Design the end piece of a connecting rod in a nailing press. The rod is 1420 mm between bearing centres and has one such piece at each end.

- Datum: the bearing's centre and its inner face.
- It holds a sealed spherical roller bearing, 40 x 80 x 28 mm, by the outer ring.
- It continues into a flat bar 60 x 30 mm, whose end lies 130 mm from the bearing's centre.
- A 52 mm collar on the pin stands against the bearing's inner face. The crank's face lies 5 mm inward of that face; a sheet cover lies 45 mm outward of it.
- Load: 13.2 kN pull along the rod, 58 times a minute.
- Dusty hall.

We need 80 a year.

The pull is easily carried, but the bearing seat must be accurate. Boring a seat in a 1.4 m bar is awkward, so the head is a short S355 block, milled and bored by itself, then butt welded to the bar. The joint is 90 mm from the seat's edge, which keeps most of the welding heat away.

The eye is 120 mm across, leaving 20 mm of steel round the bearing. Across the seat, 13.2 kN on about 1200 mm² gives 11 MPa. Radii of 60 mm lead the eye into the 60 mm neck.

The seat is 79.98 mm for a light press fit and 28 mm deep in 30 mm thickness. The last 2 mm has a 72 mm bore: a shoulder for the outer ring that still clears the 52 mm collar. It leaves 3 mm to the crank.

The press fit can take 0.015 mm of the bearing's internal clearance, and the fit on the 40.01 mm pin another 0.018 mm, together 0.033 mm. A normal bearing has only 0.030 to 0.045 mm and could be left with none, so the bearing is ordered with C3 clearance, 0.045 to 0.060 mm. That leaves at least 0.012 mm for the seat's tolerance and the inner ring's warmth. A seat of 79.96 mm would take 0.030 mm, or 0.048 mm with the pin, and could use up even C3. The light press is enough, because the pull stays along the rod and doesn't travel round the outer ring.

The model, in build123d:

```python
"""Rod head. The bearing's centre is at x = y = 0 and its inner face at z = 2; z points outward, to the cover, and the bar lies toward +y."""

from build123d import *

PRESS = 0.02  # light, so that a C3 bearing keeps some clearance
ROLLER = (40, 80, 28)
ROD_EYE = 120
ROD_NECK = 130
ROD_W = 60
ROD_T = 30
DOWN = (0, 0, -1)
ON_BASE = (Align.CENTER, Align.CENTER, Align.MIN)


def holes(diameter, spots):
    with Locations(*spots):
        Hole(diameter / 2)


def bosses(diameter, spots, way, length, mode=Mode.ADD):
    with Locations(*[Plane(spot, z_dir=way) for spot in spots]):
        Cylinder(diameter / 2, length, align=ON_BASE, mode=mode)


def drill(diameter, spots, way, depth):
    bosses(diameter, spots, way, depth, Mode.SUBTRACT)


with BuildPart() as head:
    with BuildSketch() as blank:
        Rectangle(ROD_W, ROD_NECK, align=(Align.CENTER, Align.MIN))
        Circle(ROD_EYE / 2)
        fillet([v for v in blank.vertices() if 0 < v.Y < ROD_EYE / 2 and abs(v.X) < ROD_EYE / 3], ROD_W)
    extrude(amount=ROD_T)
    holes(ROLLER[1] - 8, [(0, 0)])
    drill(ROLLER[1] - PRESS, [(0, 0, ROD_T)], DOWN, ROLLER[2])

result = head.part
```
